The lower leg of a walking robot carries its own knee servo and ends in a rubber-capped foot. With the knee shaft as origin and y up the leg, the servo's 40.7 x 19.7 mm case is centred at (0, 10) and passes through the leg's plane; its ears rest on one face, with holes at x = ±5 and y = 34 and -14. The servo's cable leaves from the end of its case, so the servo can't be threaded through a closed frame once wired. The foot's centre lies at (-8.5, -107.5), and its cap needs a slim tip to grip. The knee can stall at 1.08 N m, and a dragging foot adds about 5 N sideways. Each robot has six, which makes 1,800 a year, for dry indoor floors.

A cut plate can hold the servo by its ears and reach the floor in one piece. It is 2.28 mm aluminium 5052, laser-cut, with four M4 threads tapped in the plate so that no nuts are needed under the ears.

The servo enters sideways through a notch open on the inner edge, with 0.25 mm of play round the case. The arms above and below are 7.9 mm wide. Only 1.4 mm is left between a thread and the notch, so the screws must be tightened with care.

Below the servo the leg narrows to about 10 mm. At stall the moment 65 mm above the foot is 0.65 N m, or 650 / (2.28 x 10² / 6) = 17 MPa. The side load matters more, because it bends the plate across its thickness: 5 x 65 / (10 x 2.28² / 6) = 38 MPa, still low for this alloy. The tip ends in a 2 mm radius, so it doesn't cut the rubber cap.

The part in CadQuery (millimetres):

```python
"""Shin."""

import math
import cadquery as cq

SERVO_L, SERVO_W, SERVO_MID = 40.7, 19.7, 10
EAR_HOLES = [(SERVO_MID + i * 24, j * 5) for i in (-1, 1) for j in (-1, 1)]
PLATE = 2.28
SHIN_TOP, SHIN_HEEL, SHIN_IN = 38.5, -18.5, -9.5
SHIN_FRONT = [(13.5, SHIN_TOP, 4), (27.5, -31, 8), (15, -71, 30)]  # x, y, radius of its corners
SHIN_BACK = [(13, -43, 6), (7, SHIN_HEEL, 9)]
TOE, TOE_R = (-8.5, -107.5), 2
NOTCH_PLAY = 0.25


def polar(r, degrees):
    return cq.Vector(r * math.cos(math.radians(degrees)), r * math.sin(math.radians(degrees)))


def touch(centre, r, point, way):
    """Where a line from point touches the circle; way 1 lies anticlockwise of the point, seen from the centre."""
    d = cq.Vector(point[:2]) - cq.Vector(centre)
    p = cq.Vector(centre) + polar(r, math.degrees(math.atan2(d.y, d.x) + way * math.acos(r / d.Length)))
    return p.x, p.y


def rounded(corners):
    """A plate through corners (x, y) or (x, y, radius)."""
    plate = cq.Workplane("XY").polyline([c[:2] for c in corners]).close().extrude(PLATE)
    for x, y, r in (c for c in corners if len(c) == 3):
        plate = plate.edges(cq.selectors.NearestToPointSelector((x, y, PLATE / 2))).fillet(r)
    return plate


SHIN_HOLES = [(y, x) for x, y in EAR_HOLES]

outline = rounded([(SHIN_IN, SHIN_TOP, 1.5), *SHIN_FRONT, touch(TOE, TOE_R, SHIN_FRONT[-1], -1), TOE,
                   touch(TOE, TOE_R, SHIN_BACK[0], 1), *SHIN_BACK, (SHIN_IN, SHIN_HEEL, 1.5)])
toe = cq.Workplane("XY").moveTo(*TOE).circle(TOE_R).extrude(PLATE)
notch = (  # open notch for the standard servo's case
    cq.Workplane("XY")
    .moveTo(-SERVO_W / 2, SERVO_MID)
    .rect(2 * (SERVO_W + NOTCH_PLAY), SERVO_L + 2 * NOTCH_PLAY)
    .extrude(PLATE)
    .edges("|Z")
    .fillet(1)
)
holes = cq.Workplane("XY").pushPoints(SHIN_HOLES).circle(4 / 2).extrude(PLATE)  # M4

result = outline.union(toe).cut(notch).cut(holes)
```
